Behind each of three screens on a moving simulator there is a 280 x 130 mm opening in a 1.5 mm aluminium hood, through which a technician reaches the screen's 230 V and picture plugs. Design the removable cover, which lies on the outside of the hood. Four 2.7 mm holes for 3.5 mm tapping screws stand at the corners of a 300 x 150 mm rectangle centred on the opening. The hood's sheet ends 31 mm below the opening. The cover is in public view, indoors, and should need no wiring of its own. Yearly need: 90.

A metal cover beside mains plugs would need its own earth lead, which would also be in the way each time it comes off. ABS insulates, so no lead is needed.

The cover is a flat 3 mm sheet, 320 x 170 mm. It laps the opening by 20 mm all round, which puts the screws in the middle of the lap, 10 mm from each edge, and keeps the lower edge 11 mm above the end of the hood's sheet.

The four holes are 4 mm. That gives a 3.5 mm screw 0.5 mm of play to take up the scatter between the hood and the cover. At 90 a year a mould would not pay, and a flat outline needs none. A router cuts outline and holes in one go, where a laser would melt the edges and draw poisonous fumes from the ABS, and black sheet needs no paint. The shape is symmetrical, so the cover can't be put on the wrong way round.

CAD program (CadQuery, mm):

```python
"""Hood hatch. The origin is a corner of its outer face: the opening's centre is at x = 160, y = 85, and the hood's surface at z = -3."""

import cadquery as cq

HOOD_HATCH = (320, 170, 3)
HOOD_HATCH_LAP = 20

result = (
    cq.Workplane("XY")
    .box(*HOOD_HATCH, centered=False)
    .translate((0, 0, -HOOD_HATCH[2]))
    .faces(">Z")
    .workplane(origin=(HOOD_HATCH[0] / 2, HOOD_HATCH[1] / 2, 0))
    .rarray(HOOD_HATCH[0] - HOOD_HATCH_LAP, HOOD_HATCH[1] - HOOD_HATCH_LAP, 2, 2)
    .hole(4)
)
```
